- Stiffens the brush head of a facade robot and passes the push of two rods into it.
- Datum: the line of the rods, which are 136 mm either side of the middle.
- A sheet hood, 622 mm long, bolts to the back with M5 screws. Its flat front ends 2 mm above the datum.
- Each rod has a shoulder screw, 6 mm across and 25 mm long, with a 10 mm head. A spring 10 mm outside, 22 mm long when fitted, sits on the shoulder between rod and this part. The head may move back 12 mm on it; the hood is open there.
- Room: 22 mm above the datum and 73 mm below.
- A hose clip takes one M5 screw, 25 mm left and 29 mm below.
- Load: 450 N from both rods together, against an obstacle at the middle.
- Wet; 60 a year.

Two rods push 272 mm apart while an obstacle may push back between them, so this is a beam bent through its thickness. A 6061 plate, 86 mm high and 15.9 mm thick, sees 225 x 136 / (86 x 15.9² / 6) = 8.4 MPa and gives about 0.1 mm. It is 626 mm long, to back the whole hood.

The shoulder screw sets the detail at each rod. Its 25 mm less 22 mm of spring leaves a web of 3 mm. A 7 mm hole lets the shoulder slide but stops the spring, and a 12 mm bore from behind takes the screw's head.

Eight M5 threads in two rows hold the hood, and a ninth the hose clip. All are blind, 9.5 mm deep, so none of them opens the front.

The outline is laser-cut. The front edges are then rounded to 5 mm, and a two-step pocket is milled near each end.

CAD program (build123d, mm):

```python
"""Backbone. X = 0 is its middle, Y = 0 its back, with the front toward -Y; the line of the rods is at Z = 106."""

from functools import cache
from build123d import *

Y = Vector(0, 1, 0)
Z = Vector(0, 0, 1)
SIDES = (1, -1)  # right, left
CUT = Mode.SUBTRACT
PANEL = 3.04
HEAVY = 15.88
PITCH = {3: 0.5, 4: 0.7, 5: 0.8, 6: 1, 8: 1.25, 10: 1.5, 12: 1.75}
ROD_X = 136
LOWER_Z = 106
FLOAT_HOLE = 7
BACKBONE_HALF, BACKBONE_Z, BACKBONE_CORNER, BACKBONE_ROUND = 313, (34, 120), 10, 5
BACKBONE_SCREWS = [(x, z) for x in (-280, -100, 100, 280) for z in (48, 88)]
BACKBONE_POCKET_X, BACKBONE_STEPS = (228, 300), [(106, 6), (113, 10)]  # foot and depth of each pocket's two steps
GAP_X = -25
HOSE_CLIP_SCREW = (GAP_X, 77)


def spot(at, way=Z, across=None):
    """A place whose own Z points along way."""
    return Plane(origin=at, z_dir=way, x_dir=across).location


def at_y(y, points):
    return [(x, y, z) for x, z in points]


def rect(x0, x1, y0, y1, r=0, mode=Mode.ADD):
    with Locations(((x0 + x1) / 2, (y0 + y1) / 2)):
        RectangleRounded(x1 - x0, y1 - y0, r, mode=mode) if r else Rectangle(x1 - x0, y1 - y0, mode=mode)


def peg(points, way, d, length, mode=Mode.ADD):
    with Locations(*[spot(p, way) for p in points]):
        Cylinder(d / 2, length, align=(Align.CENTER, Align.CENTER, Align.MIN), mode=mode)


def drill(points, way, d, depth):
    peg(points, way, d, depth, CUT)


def tap(points, way, size, depth):
    """A blind thread, with its core hole three pitches deeper."""
    drill(points, way, size, depth)
    drill(points, way, round(size - PITCH[size], 1), depth + 3 * PITCH[size])


@cache
def make_backbone():
    with BuildPart() as part:
        with BuildSketch(Plane.XZ):
            rect(-BACKBONE_HALF, BACKBONE_HALF, *BACKBONE_Z, BACKBONE_CORNER)
        extrude(amount=HEAVY)
        fillet(part.faces().sort_by(Axis.Y)[0].edges(), BACKBONE_ROUND)
        for foot, depth in BACKBONE_STEPS:
            with BuildSketch(Plane.XZ.offset(HEAVY)):
                for s in SIDES:
                    rect(*sorted(s * x for x in BACKBONE_POCKET_X), foot, BACKBONE_Z[1] + 20, 4.76)
            extrude(amount=-depth, mode=CUT)
        rods = [(s * ROD_X, 0, LOWER_Z) for s in SIDES]
        drill(rods, -Y, FLOAT_HOLE, HEAVY)
        drill(rods, -Y, 12, HEAVY - PANEL)
        tap(at_y(0, [*BACKBONE_SCREWS, HOSE_CLIP_SCREW]), -Y, 5, 9.5)
    return part.part


result = make_backbone()
```
